Behind the brush roller of a robot vacuum, dirt that the bristles throw back would escape under the body. We want a flexible strip to stop it. It should come within 1 mm of a hard floor without dragging, and give way when the robot crosses a 15 mm sill in either direction.

Let z = 0 be the floor and y = 0 a line 20.5 mm behind the roller's axis, with y positive forward. The roller is 38 mm across, its axis 19 mm up.

The strip goes into a slot in the roller guard: y −0.93 to 1.43, open below at z = 5, closed above at z = 8, 120.2 mm long. Five ledges, each 8 mm wide, stand on the slot's front side at x = −52, −26, 0, 26 and 52. They reach back to y = 0.9 and their tops are at z = 6. Owners should be able to replace the strip by hand. 60,000 a year.

The section is the same along its whole length, so I extrude it in TPE and cut it at 120 mm. That leaves 0.2 mm in the slot's length. TPE bends over a sill and springs back.

The upper part is 1.8 mm thick and runs up to the slot's roof at z = 8. A 0.5 mm barb on its front side has its underside at z = 6.1, so it snaps over the five ledges and rests just above them. The sloped top of the barb eases it in, and a firm pull takes the strip out again.

Below the slot a lip runs forward and down to z = 0.5. It thins from about 1.6 mm at its root to 0.7 mm at the tip, so the bending spreads along it and isn't all at the root. Leaning forward, it forms a small ramp under the dirt that comes back from the roller. The tip stays about 6 mm clear of the roller's 38 mm circle.

The model, in OpenSCAD:

```openscad
// Scraper.

$fn = 96;

GUARD_Z = 8;
SCRAPER_L = 120;
LEDGE_Z = 6;

eps = 0.01;

SCRAPER_SECTION = [
    [-0.9, GUARD_Z],
    [-0.9, 4.4],
    [2.6, 0.5],
    [3.2, 0.9],
    [0.9, 4.8],
    [0.9, LEDGE_Z + 0.1],
    [1.4, LEDGE_Z + 0.1],
    [1.4, LEDGE_Z + 0.6],
    [0.7, GUARD_Z]
];

// sketch (y, z), heights along x
module along_x() {
    rotate([90, 0, 90]) children();
}

along_x()
    linear_extrude(height = SCRAPER_L, center = true)
        polygon(SCRAPER_SECTION);
```
